Design the plate that hangs the lower swing pin's seat from the hanger's cross beam. There is one at the front of the beam and one at the back, 400 a year in all.

Heights are from the pin's centre. The beam is a 120 mm square tube from 230 to 350 mm, with 16 mm corner radii, and runs 285 mm to each side. Your plate lies flat on its vertical face. The pin's seat is a round boss, 95 mm in diameter and 35 mm long, which starts in the plane of that face and runs outward. The rotator's eye turns 1 mm inside the plane, so nothing may stand inward of it.

Each plate carries 36 kN downward, snatching included. It hangs in the open, where it gets knocked.

The plate is a flat hanger in tension, so I laser-cut it from 25 mm S355 and weld it to beam and boss. It needs no bend.

Round the boss it is a disc of 140 mm with a 95.3 mm hole. The section beside the hole is (140 − 95.3) × 25 = 1,117 mm², which gives 32 MPa at 36 kN. The boss stands 10 mm proud on the outside, which leaves room for its fillet weld.

Upward the plate widens to 300 mm, so that the load enters the beam along a long weld and not at one spot. Its top edge is at 335 mm, where the beam's flat face gives way to the corner radius. Large curves lead from the disc to the wide part and keep notches out of the sides.

CAD program (build123d, mm):

```python
"""Hanger ear."""

from math import atan2, cos, degrees, dist, radians, sin, tan
from build123d import *

def polar(r, angle, centre=(0, 0)):
    return centre[0] + r * cos(radians(angle)), centre[1] + r * sin(radians(angle))


PZ = (0, 0, 1)
WELD_GAP = 0.3
HANGER_EAR_T, HANGER_EAR_R = 25, 70
HANGER_EAR = [(78, 120, 150), (150, 240, 20), (150, 335, 8)]
HANGER_BOSS = (95, 35)


def chain(spots):
    """The face inside a closed run of arcs (start, middle, end) and points, joined by straight lines."""
    edges = []
    for here, after in zip(spots, spots[1:] + spots[:1]):
        if len(here) == 3:
            edges.append(Edge.make_three_point_arc(*here))
        if dist(here[-1], after[0]) > 1e-6:
            edges.append(Edge.make_line(here[-1], after[0]))
    face = Face(Wire(edges))
    return face if face.normal_at().Z > 0 else -face


def corner(before, here, after, r):
    """Start, middle and end of the arc that rounds a corner."""
    a, b = (atan2(p[1] - here[1], p[0] - here[0]) for p in (before, after))
    half = atan2(sin(b - a), cos(b - a)) / 2
    run = r / tan(abs(half))
    return polar(run, degrees(a), here), polar(r / sin(abs(half)) - r, degrees(a + half), here), polar(run, degrees(b), here)


def rounded(corners):
    """A polygon; a third number rounds that corner."""
    return chain([corner(corners[k - 1], c, corners[(k + 1) % len(corners)], c[2]) if len(c) > 2 else (c,) for k, c in enumerate(corners)])


def mirrored(half):
    """The corners of a right half, then those of the left."""
    return [*half, *((-c[0], *c[1:]) for c in half[::-1] if c[0])]


def steps(*lengths, chamfer=1, inside=False):
    """A turned contour (d, z) from lengths (d, from, to); its ends and its shoulders' edges are chamfered."""
    way, rows = -1 if inside else 1, []
    for k, (d, start, end) in enumerate(lengths):
        before = way * (d - lengths[k - 1][0]) > 2 * chamfer if k else True
        after = way * (d - lengths[k + 1][0]) > 2 * chamfer if k + 1 < len(lengths) else True
        rows += [(d - 2 * way * chamfer, start), (d, start + chamfer)] if before and chamfer else [(d, start)]
        rows += [(d, end - chamfer), (d - 2 * way * chamfer, end)] if after and chamfer else [(d, end)]
    return rows


def turned(outside, inside=None):
    """The half section between two turned contours, ready to revolve about Z."""
    inside = inside or [(0, outside[0][1]), (0, outside[-1][1])]
    return Plane.XZ * chain([((d / 2, z),) for d, z in [*outside, *inside[::-1]]])


def bore(centres, d, start, end, chamfer=0):
    """A round hole along Z at each centre; a chamfer, if given, makes a lead-in at both mouths."""
    for x, y in centres:
        revolve(Pos(x, y) * turned(steps((d, start, end), chamfer=chamfer, inside=True)), Axis((x, y, 0), PZ), mode=Mode.SUBTRACT)


def disc(d, centre=(0, 0), z=0):
    return Pos(*centre, z) * Face(Wire.make_circle(d / 2))


with BuildPart() as ear:
    extrude(rounded(mirrored([(HANGER_EAR_R, 0), *HANGER_EAR])), HANGER_EAR_T)
    extrude(disc(2 * HANGER_EAR_R), HANGER_EAR_T)
    bore([(0, 0)], HANGER_BOSS[0] + WELD_GAP, 0, HANGER_EAR_T)

result = ear.part
```
